Design the captive ring that joins a leader hose to the swivel of a hose reel and is turned by hand. Along the inlet's axis, from the swivel's face: a 20 mm neck runs to 3.5 mm, a 24 mm flange to 7 mm, and a rubber washer, 25 mm across and 3 mm thick, to 10 mm. The neck and flange are one piece, put through the ring before it is screwed into the swivel. The hose has a male 3/4-11.5 NH thread, 27 mm across with a 2.209 mm pitch, and a collar 12.5 mm behind its tip. Its tip must squeeze the washer by 15%. Water at 10.3 bar pushes the joint apart with 505 N. The ring stays wet for months; 20,000 are needed a year.

Constant wet and a thread turned by hand call for brass, and free-cutting C360 lets the whole nut be bored and tapped from bar in one set-up.

A 2.5 mm lip with a 20.5 mm hole runs on the neck, which leaves 1 mm of endways play so that the nut spins freely. The lip pulls on the back of the flange: 505 N over π × 24 × 2.5 mm is under 3 MPa in shear. The 24 mm flange passes the thread's 24.7 mm crests, so the nut can be slipped over it.

Behind the thread an 8 mm relief, 27.6 mm across, gives the tap 3.6 pitches to run out, so all 9.5 mm of thread is full. That is 4.3 pitches on the hose.

At 20 mm long, the nut's mouth stays about 1 mm short of the hose's collar when the washer is squeezed, so the washer seats first. The outside is 32 mm, and both rims are chamfered for the fingers. Wet fingers would slip on a smooth outside before the washer is squeezed, so it has a straight knurl, 1 mm in pitch and 0.5 mm deep, which leaves 1.7 mm of wall at the relief. The knurl is rolled before the bore is cut, on a blank turned to 31.5 mm, because rolling raises the ridges about as far as it sinks the grooves.

CAD program (CadQuery, mm):

```python
"""Inlet nut. z = 0 is the lip's outer face, 1 mm from the swivel's face when the nut is tight; z runs toward the hose."""

import cadquery as cq

GHT_D = 27
NUT_D, NUT_L, NUT_LIP, NUT_HOLE, NUT_RELIEF = 32, 20, 2.5, 20.5, (27.6, 8)  # 9.5 of thread, ASME B1.20.7; the tap's lead runs out in the relief
KNURL_GROOVES, KNURL_DEPTH = 99, 0.5  # straight, 1 mm in pitch, rolled on a 31.5 mm blank; NUT_D is over the ridges

relief = NUT_LIP + NUT_RELIEF[1]

result = (
    cq.Workplane("XY")
    .circle(NUT_D / 2)
    .extrude(NUT_L)
    .edges("%CIRCLE")
    .chamfer(1)
    .faces(">Z")
    .workplane()
    .cboreHole(NUT_HOLE, GHT_D, NUT_L - relief)
    .cut(
        cq.Workplane("XY", origin=(0, 0, NUT_LIP))
        .circle(NUT_RELIEF[0] / 2)
        .extrude(NUT_RELIEF[1])
    )
    .cut(  # the knurl: square cutters, each with a corner pointing inward, run out on the chamfers
        cq.Workplane("XY")
        .polarArray(NUT_D / 2, 0, 360, KNURL_GROOVES)
        .polygon(4, 2 * KNURL_DEPTH)
        .extrude(NUT_L)
    )
)
```
